This piece closes the top of a welded tube frame and holds down a tank lid. Datum: centre of its top face, y to the rear, z up.

- Four 20 mm square uprights meet it from below at (±182, ±95).
- The tank, 328 x 356 with 60 mm corners, centred at y = -10, goes in from above.
- Eight M6 lid screws at (±181, -138), (±181, 118), (±55, -200) and (±55, 180). The lid's seal makes them pull up; allow 700 N in all.
- Cabinet walls round it, 398 x 478 inside with corners chamfered 71.4 mm at 45°, held by M4 screws at z = -15: on the sides at y = ±25 and in the middle of each chamfer.
- A filler recess in the rear wall reaches up to z = -25.
- Cable bundles up to 35 mm at (±90, 204).

Damp air. 300 a year.

The seal's pull would bow a flat ring between its four uprights, so the edges are folded down all round. At the side, the flat strip is 32.5 mm wide and 2 mm thick: 32.5 × 2³ / 12 = 22 mm⁴. A 25 mm flange alone has 2 × 25³ / 12 = 2,600. The same flanges take the cabinet's screws.

The rear flange is only 18 mm deep. At 25 its edge would touch the filler recess; 18 leaves 7 mm. Front and rear flanges stand 1 mm clear of the walls.

I use 2 mm S235, laser-cut and bent, which welds well to the tubes and is powder-coated with them. The window is 333 x 361 mm, 2.5 mm clear round the tank. Holes of 5.4 and 8.7 mm take pressed-in M4 and M6 nuts, since 2 mm is too thin for threads. Two 40 mm holes take grommets for the cables.

The part in build123d (millimetres):

```python
"""Frame ring. Flanged all round against the lid gasket's push. The front and rear flanges stand 1 clear of the shells."""

import math
from build123d import *

WIDTH = 400
CHAMFER = 72
DEPTH = 480
SKIN_T = 1
CHASSIS_Z = 90
DECK_Z = 243
SHELL_Z = 275
SHELL_SCREW_Z = 659
TOP_Z = 928
RING_Z, RING_T, TRUNK_X, TRUNK_Y, TRUNK_D = 674, 2, 90, 204, 40
TANK_Y = -10
TANK = (328, 356)
TANK_R = 60
SPACER_HOLES = ((362, 256), (110, 380))
CLINCH = {4: (5.4, 7.9, 2), 5: (6.4, 8.7, 2), 6: (8.7, 11, 4)}  # shank, body, height
FRONT = -DEPTH / 2
UP = (0, 0, 1)
SIDES = (-1, 1)
HALF_TURN = Rot(0, 0, 180)


def on(point, normal=UP):
    """A place with z along the normal and x level."""
    normal = Vector(normal).normalized()
    across = Vector(1, 0, 0) if abs(normal.Z) > 0.999 else Vector(UP).cross(normal)
    return Plane(point, across, normal).location


def grid(pitch, x=0, y=0):
    return [(x + i * pitch[0] / 2, y + j * pitch[1] / 2) for j in SIDES for i in SIDES]


def level(points, z, normal=UP):
    return [on((x, y, z), normal) for x, y in points]


def seen_from(frame, places):
    return [frame.inverse() * place for place in places]


def with_rear(places):
    return places + [HALF_TURN * place for place in places]


def octagon(inset=0, width=WIDTH, depth=DEPTH, corner=CHAMFER):
    """The corners, anticlockwise from the front end of the left side."""
    x, y, c = width / 2 - inset, depth / 2 - inset, corner - inset * (2 - math.sqrt(2))
    return [(-x, c - y), (c - x, -y), (x - c, -y), (x, c - y), (x, y - c), (x - c, y), (c - x, y), (-x, y - c)]


def on_sides(ys, z, out=0):
    return [on((s * (WIDTH / 2 + out), y, z), (s, 0, 0)) for s in SIDES for y in ys]


def on_chamfers(z):
    return [on((s * (WIDTH - CHAMFER) / 2, FRONT + CHAMFER / 2, z), (s, -1, 0)) for s in SIDES]


CHASSIS, DECK, SHELL, SHOULDER, RING = (Pos(0, 0, z) for z in (CHASSIS_Z, DECK_Z, SHELL_Z, TOP_Z, RING_Z))
SHELL_HIGH = on_sides([-25], SHELL_SCREW_Z) + on_chamfers(SHELL_SCREW_Z)
SPACERS = [p for pitch in SPACER_HOLES for p in grid(pitch, 0, TANK_Y)]


def folded(faces, bends, t, relief=0):
    """Sheet metal from its flat faces, drawn to their sharp corners on one skin. The first face runs anticlockwise seen from that skin.
    bends: (face, flange, inside radius). Faces that meet without a bend get a seam, and relief stops each bend short of it."""
    faces = [[Vector(p) for p in face] for face in faces]
    sides = lambda face: list(zip(face, face[1:] + face[:1]))
    normal = lambda face: sum((a.cross(b) for a, b in sides(face)), Vector()).normalized()

    def shared(i, j):
        for m, (a, b) in enumerate(sides(faces[i])):
            along = (b - a).normalized()
            for n, (c, d) in enumerate(sides(faces[j])):
                low, high = sorted((p - a).dot(along) for p in (c, d))
                if all((p - a).cross(along).length < 1e-3 for p in (c, d)) and min(high, (b - a).length) - max(low, 0) > 1:
                    return m, n, (d - c).dot(along) > 0

    for i, j, _ in bends:
        if shared(i, j)[2]:
            faces[j].reverse()
    normals, setback, radii = [normal(face) for face in faces], [[0] * len(face) for face in faces], {}
    for i in range(len(faces)):
        for j in range(i + 1, len(faces)):
            if edge := shared(i, j):
                a, b = sides(faces[i])[edge[0]]
                outside = normals[i].cross(normals[j]).dot(b - a) > 0
                r = next((r for *pair, r in bends if sorted(pair) == [i, j]), None)
                half = math.tan(math.radians(normals[i].get_angle(normals[j]) / 2))
                setback[i][edge[0]] = setback[j][edge[1]] = t * half + 0.15 if r is None else (r + t * outside) * half
                if r is not None:
                    radii[i, j] = edge, r + t if outside else -r
    flats = []
    for face, n, back in zip(faces, normals, setback):
        ways = [(b - a).normalized() for a, b in sides(face)]
        flats.append([p + (ways[k] * back[k - 1] - ways[k - 1] * back[k]) / ways[k - 1].cross(ways[k]).dot(n) for k, p in enumerate(face)])
    solids = [Solid.extrude(Face(Wire.make_polygon(flat)), n * -t) for flat, n in zip(flats, normals)]
    for (i, j), ((m, n, _), r) in radii.items():
        (a, b), inward = sides(flats[i])[m], normals[i] * -t
        along = (b - a).normalized()
        low, high = sorted((p - a).dot(along) for p in sides(flats[j])[n])
        a, b = a + along * (max(low, 0) + relief), a + along * (min(high, (b - a).length) - relief)
        root = Face(Wire.make_polygon([a, b, b + inward, a + inward]))
        solids.append(Solid.revolve(root, normals[i].get_angle(normals[j]), Axis(a - normals[i] * r, normals[i].cross(normals[j]))))
    return solids[0].fuse(*solids[1:]).clean()


def flange(p, q, z, reach, width=None):
    """The face of a flange in the middle of the edge p to q at height z."""
    p, q = Vector(*p, z), Vector(*q, z)
    half = (q - p).normalized() * width / 2 if width else (q - p) / 2
    a, b = (p + q) / 2 - half, (p + q) / 2 + half
    return [a, b, b + Vector(reach), a + Vector(reach)]


def drill(places, d, frame=Pos(), depth=6):
    """Holes at the places, which are given in the product, in the piece that stands at frame."""
    with Locations(*seen_from(frame, places)):
        Hole(d / 2, depth)


corners = octagon(SKIN_T, WIDTH, DEPTH - 2, CHAMFER - 1)
edges = zip(corners, corners[1:] + corners[:1])
wings = [flange(p, q, 0, (0, 0, -18 if k == 5 else -25), math.dist(p, q) - 8) for k, (p, q) in enumerate(edges)]
with BuildPart() as top:
    add(folded([[(*p, 0) for p in corners], *wings], [(0, k, RING_T) for k in range(1, 9)], RING_T))
    with BuildSketch(Pos(0, TANK_Y)):
        RectangleRounded(TANK[0] + 5, TANK[1] + 5, TANK_R + 2.5)
    extrude(amount=-RING_T, mode=Mode.SUBTRACT)
    drill(with_rear(SHELL_HIGH), CLINCH[4][0], RING)
    drill(level(SPACERS, 0), CLINCH[6][0], depth=3)
    drill(level([(s * TRUNK_X, TRUNK_Y) for s in SIDES], 0), TRUNK_D, depth=3)

result = top.part
```
